Design the upright that carries one end of a robot's waist roll joint. Each robot has two, front and back, so 200 a year.

Datum: z = 0 on the foot, x = 0 in the middle, y = 0 on the inner face, y outward.

- Foot: stands on a base plate that reaches to y = 21. The base has clearance holes for M8 at x = ±41, y = 7.5; the screws come from below and reach 14 mm into your part.
- Joint cheek: lies against the inner face, with M5 threads 12 mm deep at (x, z) = (±20, 10), (±31, 23), (±42, 36) and (±53, 49).
- The roll axis is at x = 0, z = 62. Keep a 35 mm radius around it open, for screwdrivers and a cover. On the front upright the cover also reaches below that circle: it tapers to a rounded tip at z = 13, between lines that rise from (x, z) = (0, 10) to (±40, 53).

The roll drive can put 89 N m about its axis into one upright. A forward bow adds 690 N, up or down.

Eight cheek screws in two slanting rows and an open circle between them suggest a vee. I mill it from 15 mm 7075 plate. The inner edges pass 39 mm from the roll axis, so the 35 mm circle stays free, and the cover's lower end clears the vee by at least 3 mm.

The thickness comes from the foot: an M8 thread in the plate's edge leaves 3.5 mm of metal on each side. The threads are 17 mm deep for the 14 mm of screw.

The foot screws are 82 mm apart, so 89 N m pulls one with about 1,085 N, and the bow adds 345 N. On M8's stress area of 36.6 mm² that is 39 MPa.

The M5 heads sit in 5.5 mm recesses, just below the outer face, which leaves 9.5 mm under them. The foot spreads to 132 mm, the outside narrows above it, and the arms widen again to take the top screws. A rounded web joins the arms at the bottom, so the upright stays one piece.

The part in OpenSCAD (millimetres):

```openscad
// Pedestal plate. Here the foot is at z = 40 and the inner face at y = -65; outward is -y.

$fn = 96;
eps = 0.01;

PEDESTAL = 40;
CHEEK_OUT = 65;
PLATE_OUT = 80;
VEE = [[53, 89], [42, 76], [31, 63], [20, 50]];

// M5 cap screws
M5_CLEAR = 5.5;
M5_BORE = 9.5;

// M8 thread
M8_PITCH = 1.25;

// Corners (x, z, radius of the rounding there)
half = [
    [66, PEDESTAL, 0],
    [66, PEDESTAL + 2, 0],
    [47, PEDESTAL + 5, 12],
    [66, 94, 8],
    [50, 101, 6],
    [0, 41, 12]
];

function unit(v) = v / norm(v);

// The points of the rounding of radius r at corner p, between its neighbours
function rounding(before, p, after, r) =
    let (
        a = unit(before - p),
        b = unit(after - p),
        half_angle = acos(a * b) / 2,
        centre = p + unit(a + b) * r / sin(half_angle),
        start = p + a * r / tan(half_angle) - centre,
        from = atan2(start.y, start.x),
        sweep = sign(cross(b, a)) * (180 - 2 * half_angle),
        n = ceil($fn * abs(sweep) / 360)
    )
    [for (i = [0:n]) centre + r * [cos(from + sweep * i / n), sin(from + sweep * i / n)]];

// A face through corners (u, v, radius of the rounding there).
module outline(corners) {
    n = len(corners);
    points = [for (c = corners) [c[0], c[1]]];
    polygon([
        for (k = [0:n - 1])
            each corners[k][2] > 0
                ? rounding(points[(k + n - 1) % n], points[k], points[(k + 1) % n], corners[k][2])
                : [points[k]]
    ]);
}

// A blind thread over its deeper core hole.
module tap(m, pitch, depth) {
    core = round((m - pitch) * 20) / 40;
    deep = depth + 2 * pitch;
    rotate_extrude()
        polygon([
            [0, eps], [m / 2, eps], [m / 2, -depth],
            [core, -depth], [core, -deep], [0, -deep - 0.6 * core]
        ]);
}

// For cap screws whose heads bear at z = 0; the recess rises by above.
module counterbore(clear, bore, depth, above) {
    cylinder(d = bore, h = above);
    translate([0, 0, -depth])
        cylinder(d = clear, h = depth + eps);
}

difference() {
    translate([0, -CHEEK_OUT, 0])
        rotate([90, 0, 0])
            linear_extrude(PLATE_OUT - CHEEK_OUT)
                outline(concat(
                    half,
                    [for (i = [len(half) - 2:-1:0]) [-half[i][0], half[i][1], half[i][2]]]
                ));

    for (s = [1, -1]) {
        // Vee screws
        for (p = VEE)
            translate([s * p[0], -PLATE_OUT + 5.5, p[1]])
                rotate([90, 0, 0])
                    counterbore(M5_CLEAR, M5_BORE, 10, 6);

        // Foot screws
        translate([s * 41, -(CHEEK_OUT + PLATE_OUT) / 2, PEDESTAL])
            rotate([180, 0, 0])
                tap(8, M8_PITCH, 17);
    }
}
```
